- Base of a 74 kg indoor robot (laden); everything else is built on it.
- Datum: robot's centre, x right, y rear. Top face 37 mm above the floor; at least 25 mm must stay free below the plate.
- Screwed from below: deck posts, M8, (±85, ±68); caster posts, M6, (±84, ±134) and (±84, ±222); spring posts, M6, (±121, 50).
- Screwed from above: pivot blocks at (±121, −104), M5 at ±11, ±10 from there; battery strap, M4, (±86, ±32); battery brackets, M4, (±62, ±221).
- Cover screws from below, M4: (±189, ±100), (±15, −225). The plate lies on the covers' floor, which is flat only out to x = ±196.7 at the side screws and y = ±233 at the ends.
- Keep clear: drive wheels outside x = ±147, y within ±83; casters sweeping 55.5 mm radius about (±143, ±178); arm flanges at x = ±100 to 103 and ±139 to 142, which dip through the plate for y within ±72; floor sensors above the plate, which look down at (±101, ±225) with a 5 mm spot.
- Load: up to 450 N on the two casters at one end, acting 196 mm from the centre.
- Damp floors. 2,000 a year.

Apart from the covers, all neighbours meet one flat face, so the base is a single flat plate, laser-cut from mild steel. There are no bends or welds to pull it out of true. Powder coating protects it from wet floors.

The worst bending is at the deck posts: 450 N × (196 − 68) mm = 58 N m. There the plate is 274 mm wide, less 32 mm of holes and slots, and at 6 mm thick the stress is about 40 MPa. S235 has ample reserve. The thickness also gives M4 and M5 enough thread to be tapped straight into the plate, without nuts on the underside.

The outline, 392 × 464 mm, is what the covers, the wheels and the floor sensors leave. It narrows to ±137 beside the drive wheels, which also clears the outer arm flanges, and is cut back round each caster with a 58 mm radius. Its ends are ±93 wide, which keeps their edges 8 mm from the middle of the floor sensors' view. Two slots, 164 × 7 mm, let the inner flanges dip through. Small tongues at x = ±196 carry the side cover screws. The underside lies 31 mm above the floor.

CAD program (CadQuery, mm):

```python
"""Bottom plate."""

import cadquery as cq

WALL = 3
BASE_Z = 28
PLATE_Z, PLATE_T = BASE_Z + WALL, 6
CASTER_X = 143
CASTER_Y = 178
CASTER_R = 37.5
TRAIL = 18
SWEEP = CASTER_R + TRAIL + 3.5
BRIDGE_POST_XY = (84, 44)
ARM_X = 121
ARM_HALF = 21
ARM_T = 3
PIVOT_Y = -104
PIVOT_HOLES = (11, 10)
SPRING_Y = 50
BRACKET_HOLES = (62, 221)
STRAP_HOLES = (86, 32)
POST_XY = (85, 68)
SHELL_SCREWS = [(-189, -100), (189, -100), (-15, -225), (15, -225)]
SIDES = (1, -1)


def four(dx, dy, x=0, y=0):
    return [(x + i * dx, y + j * dy) for i in SIDES for j in (-1, 1)]


def mirrored(points):
    """A whole outline from its half at positive u."""
    return [*points, *[(-x, y) for x, y in points[::-1]]]


def corners(body, points):
    """The upright edges at the given points and their mirror images."""
    return body.edges("|Z").filter(
        lambda e: any(
            abs(abs(e.Center().x) - x) < 0.01 and abs(abs(e.Center().y) - y) < 0.01
            for x, y in points
        )
    )


BRIDGE_POSTS = [p for s in SIDES for p in four(*BRIDGE_POST_XY, y=s * CASTER_Y)]
PIVOT_SCREWS = [p for s in SIDES for p in four(*PIVOT_HOLES, s * ARM_X, PIVOT_Y)]
SPRING_POSTS = [(s * ARM_X, SPRING_Y) for s in SIDES]
PLATE_M4 = four(*STRAP_HOLES) + four(*BRACKET_HOLES) + four(*SHELL_SCREWS[1]) + SHELL_SCREWS[2:]


def make_bottom_plate():
    well_x, well_y, arm_in, arm_out = CASTER_X - SWEEP, CASTER_Y - SWEEP, ARM_X - ARM_HALF, ARM_X + ARM_HALF
    quarter = [(arm_out - 5, 86, 3), (196, 86, 4), (196, well_y, 4), (well_x, well_y, 58), (well_x, 196, 30), (93, 214, 4), (93, 232, 4)]
    half = [(x, -y) for x, y, r in quarter[::-1]] + [(x, y) for x, y, r in quarter]
    plate = (
        cq.Workplane("XY", origin=(0, 0, PLATE_Z))
        .polyline(mirrored(half))
        .close()
        .extrude(PLATE_T)
    )
    for radius in (58, 30, 4, 3):
        plate = corners(plate, [(x, y) for x, y, r in quarter if r == radius]).fillet(radius)

    return (
        plate.faces(">Z")
        .workplane(origin=(0, 0, 0))
        .pushPoints([(s * (arm_in + ARM_T / 2), -4) for s in SIDES])
        .slot2D(164, 7, 90)
        .cutThruAll()  # the arms' flanges dip in here
        .pushPoints(four(*POST_XY))
        .hole(9)
        .pushPoints(SPRING_POSTS + BRIDGE_POSTS)
        .hole(6.6)
        .pushPoints(PIVOT_SCREWS)
        .hole(5)
        .pushPoints(PLATE_M4)
        .hole(4)
    )


result = make_bottom_plate()
```
